Design the seal between a robot's base and its flat rear lid. The lid carries the main connector and comes off whenever the electrics need attention, so the seal must bear being refitted. It has to keep out water jets to IP65, at 0 to 45 °C.

Everything is centred on the lid, which is 134 mm wide and 170 mm high with 5 mm corners. Behind it, the base has a flat machined face round a window of 112 × 146 mm with 8 mm corners.

Eight M4 screws hold the lid, at 61.5 mm to either side and at heights of ±26 and ±78 mm. Each passes through a steel ring, 6 mm across and 1 mm high, which sets the gap between lid and base. Production is 400 a year.

Lid and window leave a flat border at least 11 mm wide, so a plain frame will do. It measures 134.6 × 170.6 mm outside and 111.4 × 145.4 mm inside. That is 0.3 mm past the lid's edge and 0.3 mm into the window on every side, so the whole border stays covered if the lid sits slightly off.

At the side screws this leaves 3.1 mm of foam on each side of a 5.4 mm eye. The eyes are 0.6 mm smaller than the spacer rings, grip them, and hold them in place while the lid is offered up.

The material is closed-cell foam, 1.5 mm thick. In the 1 mm gap it is squeezed by a third, and the rings keep a heavy hand from crushing it further, which matters for a lid that is opened often. The longest stretch without a screw is 123 mm, along top and bottom, so I would watch those edges in the water test.

A steel-rule die cuts it in one stroke from sheet.

The part in FreeCAD (millimetres):

```python
"""Lid gasket."""

import FreeCAD as App
import Part
from FreeCAD import Vector

GASKET = 1.5
GASKET_OVER = 0.3
EYE = {3: 4, 4: 5.4}
WINDOW_W = 112
WINDOW_H = 146
LID_W = 134
LID_H = 170


def oblong(length, width, radius):
    plate = Part.makeBox(length, width, GASKET, Vector(-length / 2, -width / 2, 0))
    corners = [e for e in plate.Edges if e.BoundBox.ZLength > GASKET / 2]
    return plate.makeFillet(radius, corners)


def discs(d, points):
    return [Part.makeCylinder(d / 2, GASKET, Vector(x, y, 0)) for x, y in points]


def gasket(outline, opening, screws, d=4):
    return outline.cut([opening] + discs(EYE[d], screws))


LID_SCREWS = [(y, z) for y in (-61.5, 61.5) for z in (-78, -26, 26, 78)]

over = 2 * GASKET_OVER

result = gasket(oblong(LID_W + over, LID_H + over, 5), oblong(WINDOW_W - over, WINDOW_H - over, 8), LID_SCREWS)
Part.show(result)
```
